We need 3,000 hoods a year for the upright mains motor of a benchtop homogenizer, which must keep fingers out, let about 4 l/s of cooling air (an estimate) in at the top and send it out at the back, away from the open beaker below. With heights from the underside of the round motor carrier, the hood fits over that carrier, 89.6 mm across with M4 holes at height 7 at the front and 120° to either side, over a 16 × 12 mm arm leaving at the back from height 0, and over an air guide, 85 mm across at its feet, that ends at 123.5 mm; at the back, at height 109, it holds a cable strain relief made for an 11.1 mm hole with flats 10 mm apart. A shelf may hang 180 mm above the datum, people may lean on the top with 60 N, and the outside is wiped with 70% ethanol.

A drawn steel cup has no seams to leak or to dress, and 3,000 a year can carry the tools. It is 0.91 mm DC01, 92 mm across and 125 mm high, which leaves 0.3 mm round the carrier and 0.6 mm over the air guide.

The blank is √(92² + 4 × 92 × 125) = 233 mm across. At 2.5 times the cup's diameter that is too much for one draw, so it takes three. The 6 mm top radius lets the metal flow. The openings are pierced last, because drawing would distort them, and powder coat follows.

Thirteen vents in the top give 386 mm², and eight 3 × 22 mm slots at the back give 513 mm², so air leaves more slowly than it enters: 8 against 10 m/s at 4 l/s. No vent or slot lets a finger through. The top vents remain open to spills from above.

The notch clears the arm by 0.5 mm. If one screw took all the leaning, its hole would see 60 / (4 × 0.91) = 16 MPa. The front screw hole is a slot.

The screws can't be trusted to earth the hood through the powder coat, so with them alone a loose mains lead could make it live. It therefore has an M4 × 10 weld stud inside the top, 35.5 mm to the right of the axis seen from the front. There even a 9 mm washer on the stud clears the vents, and clears the air guide, 60 mm across at that height, by 1 mm. The stud is welded on before coating, its thread and seat are kept bare, and an earth lead joins it to the earth screw on the carrier.

CAD program (FreeCAD, mm):

```python
"""Cover."""

import math

import FreeCAD as App
import Part
from FreeCAD import Vector

ARM_W = 16
ARM_H = 12
SCREW_CLEAR = 4.5
COVER_D, COVER_H, COVER_T, COVER_R = 92, 125, 0.91, 6
COVER_SCREWS, COVER_SCREW_Z, COVER_SLOT = (-90, 30, 150), 7, 5
VENT_D, VENT_W, PETALS = 6, 4, 6
VENT_RINGS = [(15.5, 8, 0), (24.5, 11, 30)]  # radius, petal length, first angle
NOTCH = (ARM_W + 1, ARM_H + 0.5)
RELIEF_Z, RELIEF_HOLE, RELIEF_FLATS = 109, 11.1, 10  # cable entry
EXHAUST_W, EXHAUST_L, EXHAUST_Z, EXHAUST_PITCH, EXHAUSTS = 3, 22, 43, 7, 8  # slots at the back, away from the beaker
EARTH_X, STUD_D, STUD_L = 35.5, 4, 10  # M4 weld stud for the earth lead, thread and seat kept bare of powder
STUD_FLANGE_D, STUD_FLANGE_T = 5.5, 1
CUT = 3 * COVER_T  # reach of the cutters to each side of the outer skin


def radial(shape, angle, radius, z):
    """Put a shape on an upright cylinder: its z points outward, y up."""
    outward = App.Rotation(Vector(0, 1, 0), Vector(0, 0, 1), Vector(1, 0, 0), "ZXY")
    turn = App.Placement(Vector(0, 0, 0), App.Rotation(Vector(0, 0, 1), angle))
    place = turn * App.Placement(Vector(radius, 0, z), outward)
    return shape.transformed(place.toMatrix())


def cover_cup(height, inset=0):
    """The solid inside the cover's outer skin, or a skin inset from it."""
    cup = Part.makeCylinder(COVER_D / 2 - inset, height - inset, Vector(0, 0, COVER_H - height))
    rim = max(cup.Edges, key=lambda e: e.CenterOfMass.z)
    return cup.makeFillet(COVER_R - inset, [rim])


def round_ended(length, width, flat):
    """A face along x with two straight sides and an arc at each end."""
    x, y, end = flat / 2, width / 2, length / 2
    a, b, c, d = Vector(-x, -y), Vector(x, -y), Vector(x, y), Vector(-x, y)
    return Part.Face(Part.Wire([
        Part.LineSegment(a, b).toShape(),
        Part.Arc(b, Vector(end, 0), c).toShape(),
        Part.LineSegment(c, d).toShape(),
        Part.Arc(d, Vector(-end, 0), a).toShape(),
    ]))


def cover_vents():
    vents = []
    for radius, length, first in VENT_RINGS:
        for i in range(PETALS):
            petal = Part.Face(Part.Wire(Part.Ellipse(Vector(0, 0, 0), length / 2, VENT_W / 2).toShape()))
            petal.translate(Vector(radius, 0, COVER_H - CUT))
            petal.rotate(Vector(0, 0, 0), Vector(0, 0, 1), first + i * 360 / PETALS)
            vents.append(petal.extrude(Vector(0, 0, 2 * CUT)))
    return vents


def cable_hole():
    flat = math.sqrt(RELIEF_HOLE**2 - RELIEF_FLATS**2)
    return round_ended(RELIEF_HOLE, RELIEF_FLATS, flat).extrude(Vector(0, 0, 2 * CUT))


cover = cover_cup(COVER_H).cut(cover_cup(COVER_H, COVER_T))

under_top = Vector(EARTH_X, 0, COVER_H - COVER_T)
for d, length in ((STUD_FLANGE_D, STUD_FLANGE_T), (STUD_D, STUD_L)):  # earth stud, its thread drawn plain
    cover = cover.fuse(Part.makeCylinder(d / 2, length, under_top, Vector(0, 0, -1)))

cutters = cover_vents()
cutters.append(Part.makeCylinder(VENT_D / 2, 2 * CUT, Vector(0, 0, COVER_H - CUT)))

wall = COVER_D / 2 - CUT
front, *others = COVER_SCREWS
slot = round_ended(COVER_SLOT + SCREW_CLEAR, SCREW_CLEAR, COVER_SLOT)
slot.translate(Vector(-COVER_SLOT / 2, 0, 0))
cutters.append(radial(slot.extrude(Vector(0, 0, 2 * CUT)), front, wall, COVER_SCREW_Z))
for angle in others:
    cutters.append(radial(Part.makeCylinder(SCREW_CLEAR / 2, 2 * CUT), angle, wall, COVER_SCREW_Z))

notch = Part.makeBox(NOTCH[0], 2 * NOTCH[1], 2 * CUT, Vector(-NOTCH[0] / 2, -NOTCH[1], 0))
cutters.append(radial(notch, 90, wall, 0))
cutters.append(radial(cable_hole(), 90, wall, RELIEF_Z))

for i in range(EXHAUSTS):
    exhaust = round_ended(EXHAUST_L, EXHAUST_W, EXHAUST_L - EXHAUST_W)
    exhaust.rotate(Vector(0, 0, 0), Vector(0, 0, 1), 90)
    exhaust.translate(Vector((i - (EXHAUSTS - 1) / 2) * EXHAUST_PITCH, 0, 0))
    cutters.append(radial(exhaust.extrude(Vector(0, 0, COVER_D)), 90, 0, EXHAUST_Z))

result = cover.cut(cutters).removeSplitter()
Part.show(result)
```
